The four legs of a sling hook on under a cargo drone, each to one of these. A sling's eye is up to 8 mm thick and reaches 8 mm above the centre of the pin that holds it.

That pin is a bought ball-lock pin, 6 mm in diameter, with room for 24 mm between its grip and its locking balls. It is pushed in from the side by hand, often with gloves on.

Your part is screwed under a plate 2 mm thick, by two M3 x 8 screws from above, 14 mm apart in the pin's direction. It may reach 45 mm below the plate. In flight it carries 90 N; a hard landing with the load aboard brings about 400 N. Mud and rain are normal. 480 a year.

A pin held at one end would bend and let the eye slide off, so this is a clevis with a cheek on each side. It is 24 mm wide, which fits the pin's length. A 10 mm slot takes the 8 mm eye with play and leaves cheeks of 7 mm.

The pin sits 22 mm below the plate in 6.1 mm bores. The slot ends 10 mm above its centre, so the eye has 2 mm to spare. Above the slot 12 mm of solid metal remain. The two M3 holes are threaded 7 mm deep there and end before the slot; the screws reach 6 mm in.

At 400 N the pin presses on the two cheeks with about 5 MPa, so 6061-T6 is ample and the sizes follow from the eye and the screws.

I mill outline and bore from the side, where the lower end gets its 10 mm radius, and the slot from below. Total height is 32 mm. Tumbling takes off edges that would chafe the sling, and the part is anodised.

The model, in build123d:

```python
"""Cargo hanger. A clevis: the load's sling hangs on the pin across its slot."""

import math
from build123d import *

def tan(degrees): return math.tan(math.radians(degrees))


SIDES = (1, -1)
PITCH = {2.5: 0.45, 3: 0.5, 4: 0.7, 5: 0.8, 6: 1}
HANGER = (24, 20, 32)
HANGER_SLOT = (10, 20)
HANGER_PIN_Z = -22
HANGER_SCREW_X = 7
CARGO_PIN_D = 6


def half_section(outside, inside=None, axis=Axis.Z):
    """The section to revolve, from rows of (place along the axis, diameter)."""
    rows = outside + (inside[::-1] if inside else [(outside[-1][0], 0), (outside[0][0], 0)])
    with BuildSketch(Plane.XZ) as section:
        Polygon(*[(d / 2, at) if axis == Axis.Z else (at, d / 2) for at, d in rows], align=None)
    return section.sketch


def blind_hole(d, depth, core=None):
    """A drilled hole down from z = 0 that ends in the drill's point; core: the tap drill, which goes three pitches deeper."""
    if core:
        bottom = depth + 3 * PITCH[d]
        rows = [(0, d), (-depth, d), (-depth, core), (-bottom, core), (-bottom - core / 2 / tan(59), 0)]
    else:
        rows = [(0, d), (-depth, d), (-depth - d / 2 / tan(59), 0)]
    with BuildPart() as hole:
        revolve(half_section(rows, [(0, 0)]), Axis.Z)
    return hole.part


def tapped_hole(d, depth):
    return blind_hole(d, depth, round(d - PITCH[d], 2))


HANGER_TAP = 7

screw_hole = tapped_hole(3, HANGER_TAP)
with BuildPart() as hanger:
    with BuildSketch(Plane.YZ):
        Rectangle(HANGER[1], -HANGER_PIN_Z, align=(Align.CENTER, Align.MAX))
        with Locations((0, HANGER_PIN_Z)):
            Circle(HANGER[1] / 2)
            Circle(CARGO_PIN_D / 2 + 0.05, mode=Mode.SUBTRACT)
    extrude(amount=HANGER[0] / 2, both=True)
    with Locations((0, 0, -HANGER[2])):
        Box(HANGER_SLOT[0], HANGER[1], HANGER_SLOT[1], align=(Align.CENTER, Align.CENTER, Align.MIN), mode=Mode.SUBTRACT)
    with Locations(*[(s * HANGER_SCREW_X, 0) for s in SIDES]):
        add(screw_hole, mode=Mode.SUBTRACT)

result = hanger.part
```
